- Guards the hot glass of an oven door against fingers and knocks from outside, while the user watches the samples through it.
- It lies inside the door's sheet-steel pan, on a flat 303 mm square with corners of 3.5 mm radius. The pan's window is 236 mm square. Positions are from its centre.
- Four studs stand at ±144, ±144 mm. Each has a foot 7.5 mm wide and 1 mm high. A spacer of 9.5 mm diameter is screwed down over it, and a spring of 13 mm diameter presses round it with 10 N.
- Two screw heads, 7.6 mm wide, stand 137 mm toward the handle side, 44.5 mm above and below centre.
- The frame that carries the glass lies 2.5 mm from the pan's inner face and needs 1.5 mm of travel toward it.
- Annual quantity: 400.

Woven wire would need a frame to be clamped and to give the springs a seat. A perforated sheet brings its own flat margin, so the guard is one piece.

The holes are 5 mm squares on a pitch of 6.35 mm. A finger can't pass, and (5 / 6.35)² = 62% of the view stays open. There are 37 × 37 of them, a field 233.6 mm wide. It ends just inside the window's edge, and a plain margin of 33 mm remains for studs and springs.

The sheet is 1 mm thick. That leaves the glass frame its 1.5 mm of travel, and it equals the height of the studs' feet. Holes of 8.5 mm pass those feet, yet the 9.5 mm spacers still catch the rim and hold the sheet down. Two 9 mm holes clear the screw heads.

DC01 steel punches cleanly. A turret press makes all the holes with standard tools, which suits 400 a year, and the sheet is then enamelled.

CAD program (build123d, mm):

```python
"""Guard mesh."""

from build123d import *

DOOR_STUD = 144
DOOR_STUDS = [(i * DOOR_STUD, k * DOOR_STUD) for i in (-1, 1) for k in (-1, 1)]
MESH, MESH_T, MESH_PITCH, MESH_HOLE, MESH_COUNT, MESH_EYE = 300, 1, 6.35, 5, 37, 8.5
HEAD_ROOM = 9
HANDLE_X = 137
HANDLE_PITCH = 89
HANDLE_HOLES = [(HANDLE_X, k * HANDLE_PITCH / 2) for k in (-1, 1)]
UP = (Align.CENTER, Align.CENTER, Align.MIN)
CUT = Mode.SUBTRACT


def disc(d, z0, z1, at=((0, 0),), mode=Mode.ADD):
    with Locations(*[(x, y, z0) for x, y in at]):
        Cylinder(d / 2, z1 - z0, align=UP, mode=mode)


def bore(d, z0, z1, at=((0, 0),)):
    disc(d, z0, z1, at, CUT)


def block(w, h, z0, z1, at=((0, 0),), mode=Mode.ADD):
    with Locations(*[(x, y, z0) for x, y in at]):
        Box(w, h, z1 - z0, align=UP, mode=mode)


holes = [Wire.make_rect(MESH_HOLE, MESH_HOLE, Plane(p)) for p in GridLocations(MESH_PITCH, MESH_PITCH, MESH_COUNT, MESH_COUNT)]
with BuildPart() as blank:
    block(MESH, MESH, 0, MESH_T)
    bore(HEAD_ROOM, 0, MESH_T, HANDLE_HOLES)
    bore(MESH_EYE, 0, MESH_T, DOOR_STUDS)  # spacers and springs clamp its plain margin flat on the pan
face = blank.faces().sort_by(Axis.Z)[0]
with BuildPart() as mesh:
    extrude(Face(face.outer_wire(), [*face.inner_wires(), *holes]), amount=MESH_T, dir=(0, 0, 1), clean=False)

result = mesh.part
```
